The carriage blocks of a gantry run along the outside of a beam at head height, with nobody fenced off. Their open ends need covers, so that fingers cannot get in beside the carriage.

- Datum: centre of the block's end face. The block is a section 40 mm thick and 240 mm high, with an M8 thread 100 mm above and below the datum.
- The beam's face lies 66 mm from the datum, toward the rail. The block moves along it and must not touch. The beam is 120 mm high, centred on the datum's height, and the columns under it are flush with its face. A plate closes the block's top.
- A rail 23 mm high stands 22 mm out from the beam, at the datum's height, and passes through the cover's plane. At the rear end of travel the rear cover stands 15 mm beyond the beam's end and 20 mm beyond the rail's.
- Between block and beam sit a carriage and its mounting plate, which should be hidden.
- No load but knocks.
- Talc dust; 16 a year.

A cover that only has to survive knocks can be a flat plate on two screws. I use 5 mm S235, laser-cut and powder-coated; it needs no bends or stiffening.

Its outline is 82 × 240 mm. One long edge is flush with the block's outer face, and the other stops 4 mm short of the beam. That gap runs free, and beside the beam it is too narrow for a finger.

The beam covers only the middle 120 mm of that edge, though. Above and below it, a plate of full width would shear a finger against the rear stop bracket on the beam's top and against the columns, which are all flush with the beam's face. So the plate keeps its full width only in the middle 100 mm. Above and below that, a step 32 mm deep takes it back in line with the carriage's mounting plate. This leaves 36 mm to bracket and columns, and ISO 13854 asks for 25 mm for a finger.

A hand could still reach round the plate to the carriage. I therefore ask the mounting plate's designer for two sheet ledges along its length, 32 mm deep, with their outer faces 50 mm above and below the rail's height. They end in line with this edge, 4 mm from the beam, and close the carriage in from above and below.

A hand between block and column would need 100 mm, not 36 mm. I ask the beam's designer for a fixed sheet strip 60 mm high under the beam from column to column, flush with its face, so that the block passes no edge there that could catch one. Above the beam such a strip would leave only 13 mm under the truss, and trap fingers. A hand laid on the beam can therefore still be caught at a stop bracket. So can a finger: the block's top plate keeps the full width, since the truss is screwed to it there, and passes 4 mm from the rear bracket's upper end. A fence would prevent that, but the brief has none: the choice is the lead engineer's.

At the rear end of travel a finger would fit between the plate and the beam's end, and the return stroke would shear it. I ask the designers of beam and rail to run both 30 mm further to the rear. The beam then ends 10 mm beyond the plate's outer face, and the rail 5 mm beyond it.

The rail needs a way through. A notch 21 mm deep and 28 mm high leaves 3 mm in front of the rail and 2.5 mm above and below it.

Two 9 mm holes, 200 mm apart, meet the M8 threads in the block's end. Every corner has a 3 mm radius, since people may brush against it. The plate is symmetrical about the rail's height, so the same part turned over fits the other end of the block.

CAD program (build123d, mm):

```python
"""End plate. Closes a carriage block; its origin is the centre of the block's end face, and the rail lies toward -x."""

from build123d import *

SIDES = (-1, 1)
CLEAR = {4: 4.5, 5: 5.5, 6: 6.6, 8: 9, 10: 11, 12: 13.5}  # ISO 273 medium
CELL = 40
BLOCK_H = 240
END_T = 5
END_W, END_NOTCH = 82, (21, 28)
END_STEP = (32, 70)  # keeps the plate 36 from the columns and stop brackets, ISO 13854
HOUSING_CORES = [(0, s * (BLOCK_H - CELL) / 2) for s in SIDES]

with BuildPart() as plate:
    with BuildSketch() as outline:
        with Locations((CELL / 2, 0)):
            Rectangle(END_W, BLOCK_H, align=(Align.MAX, Align.CENTER))
        with Locations((CELL / 2 - END_W, 0)):
            Rectangle(*END_NOTCH, align=(Align.MIN, Align.CENTER), mode=Mode.SUBTRACT)
        with Locations(*[(CELL / 2 - END_W, s * BLOCK_H / 2) for s in SIDES]):
            Rectangle(2 * END_STEP[0], 2 * END_STEP[1], mode=Mode.SUBTRACT)
        fillet(outline.vertices(), 3)
        with Locations(*HOUSING_CORES):
            Circle(CLEAR[8] / 2, mode=Mode.SUBTRACT)
    extrude(amount=END_T)

result = plate.part
```
